- Hangs under a robot's torso and lets it roll on a fore-and-aft axis. Datum: the waist centre on that axis.
- Above is an 8 mm base plate, its underside 56 mm over the datum, with a 26 mm bore and M6 clearance holes 29 mm to each side and 20 mm before and behind.
- A cross block, 56 mm long, turns between flanged bushes (10 × 12 × 9 mm, flange 1 mm, 0.1 mm play a side) and sweeps 40.8 mm upward. Pivot heads bear 39.5 mm from the datum.
- The torso pitches 47° forward over a fixed floor 44 mm under the datum.
- Roll stop: a hardened 10 × 70 mm pin with a 16 mm sleeve, 36 mm over the axis. It must be replaceable.
- A shield ring goes on the front, with six M3 on a 27 mm circle.
- Loads: 3.5 kN on the axis, 3.9 kN on the pin.
- Needed: 10 a year.

Two ears under a 12 mm bridge, milled from one block of 7075, keep both bushes in line. The bridge starts 44 mm over the axis, level with the top of the stop's sleeve and 3.2 mm above the sweep of the cross. It is 78 mm wide, which leaves 7 mm outside the M6 threads, and a 2.5 mm pilot centres it in the base plate.

The ears are 10 mm thick and stand 58.2 mm apart. Their ends have a 19 mm radius. With the torso 47° forward, the front ear's lower corner then stays 2.4 mm above the fixed floor.

The bushes go in from between the ears, so both bores have a 1.2 mm chamfer at the inner edge. On a sharp edge the radius under each flange would ride up and take up the 0.1 mm play.

The stop pin goes in from behind. Its hole is reamed to 9.97 mm for a press fit and ends blind in the front ear. Each ear holds 5.9 mm of the pin: 1,950 / (10 × 5.9) = 33 N/mm². A 5.5 mm hole from the front lets a punch drive the pin out again. Six M3 threads in the front ear take the shield ring.

CAD program (OpenSCAD, mm):

```openscad
// Upper yoke.

$fn = 96;

LEFT = 1;
RIGHT = -1;
LEAD = 0.5;                   // lead-in chamfer
PLAY = 0.04;                  // off the diameter of a pilot or a glued seat
SPIGOT = 2.5;                 // length of a pilot
WAIST_ROLL_PIN_LENGTH = 70;
WAIST_ROLL_SEAT = 9.97;       // a press-fit reamer, for the hardened pin
STOP_CLEAR = 0.5;             // past the end of the stop pin in its blind hole
PEDESTAL_PILOT = 26;
YOKE_BASE = 12;
YOKE_HALF = 39;
EAR = 10;
EAR_R = 19;
CROSS_HALF = 28;
UPPER_YOKE_SCREWS = [for (x = [-29, 29], y = [-20, 20]) [x, y]];
WAIST_STOP_R = 36;
BROW_HOLE = 5.5;              // in the front of the upper yoke
BROW_HOLE_Z = 38;
PIVOT_RING_SCREWS = [27, 6];
BUSH_D = 12;
BUSH_MOUTH = BUSH_D + 2 * 1.2; // a chamfer that clears the radius under a bush's flange
THRUST = 1;
END_PLAY = 0.1;
BASE_DECK_Z = 56;

EAR_IN = CROSS_HALF + THRUST + END_PLAY;
EAR_OUT = EAR_IN + EAR;

brow = 26;
eps = 0.01;

// Points evenly spaced on a circle.
function ring(pcd, count) =
    [for (k = [0 : count - 1]) pcd / 2 * [cos(k * 360 / count), sin(k * 360 / count)]];

// Holes along z at points (x, y), from z = a to b.
module holes_z(points, d, a, b) {
    for (p = points)
        translate([p.x, p.y, a])
            cylinder(d = d, h = b - a);
}

// Holes along y at points (x, z), from y = a to b.
module holes_y(points, d, a, b) {
    for (p = points)
        translate([p[0], b, p[1]])
            rotate([90, 0, 0])
                cylinder(d = d, h = b - a);
}

// The front view, with its hollow corners rounded.
module outline() {
    offset(r = -6.5) offset(delta = 6.5) {
        translate([-YOKE_HALF, brow])
            square([2 * YOKE_HALF, BASE_DECK_Z - brow]);
        hull() {
            circle(EAR_R);
            translate([0, 30]) circle(EAR_R);
        }
    }
}

// A bush's seat through an ear, with a lead-in at each end.
module bush_seat() {
    rotate_extrude()
        polygon([
            [0, EAR_IN - eps],
            [BUSH_MOUTH / 2 + eps, EAR_IN - eps],
            [BUSH_D / 2, EAR_IN + (BUSH_MOUTH - BUSH_D) / 2],
            [BUSH_D / 2, EAR_OUT - LEAD],
            [BUSH_D / 2 + LEAD + eps, EAR_OUT + eps],
            [0, EAR_OUT + eps]
        ]);
}

// A pilot for a bore of d, with a lead-in.
module spigot(d, root, tip) {
    r = (d - PLAY) / 2;
    rotate_extrude()
        polygon([[0, root - 1], [r, root - 1], [r, tip - LEAD], [r - LEAD, tip], [0, tip]]);
}

difference() {
    union() {
        rotate([90, 0, 0])
            linear_extrude(2 * EAR_OUT, center = true)
                outline();
        spigot(PEDESTAL_PILOT, BASE_DECK_Z, BASE_DECK_Z + SPIGOT);
    }

    // between the ears
    translate([-50, -EAR_IN, -50])
        cube([100, 2 * EAR_IN, 50 + BASE_DECK_Z - YOKE_BASE]);

    // the bushes go in from between the ears
    for (side = [LEFT, RIGHT])
        rotate([-90 * side, 0, 0])
            bush_seat();

    holes_z(UPPER_YOKE_SCREWS, 6, BASE_DECK_Z - YOKE_BASE - eps, BASE_DECK_Z + eps);
    holes_z([[0, 0]], PEDESTAL_PILOT - 6, BASE_DECK_Z - YOKE_BASE - eps, BASE_DECK_Z + SPIGOT + eps);

    // the roll stop's pin goes in from behind
    holes_y([[0, WAIST_STOP_R]], WAIST_ROLL_SEAT, -WAIST_ROLL_PIN_LENGTH / 2 - STOP_CLEAR, EAR_OUT + eps);
    holes_y([[0, BROW_HOLE_Z]], BROW_HOLE, -EAR_OUT - eps, -EAR_IN + eps);
    holes_y(ring(PIVOT_RING_SCREWS[0], PIVOT_RING_SCREWS[1]), 3, -EAR_OUT - eps, -EAR_IN + eps);
}
```
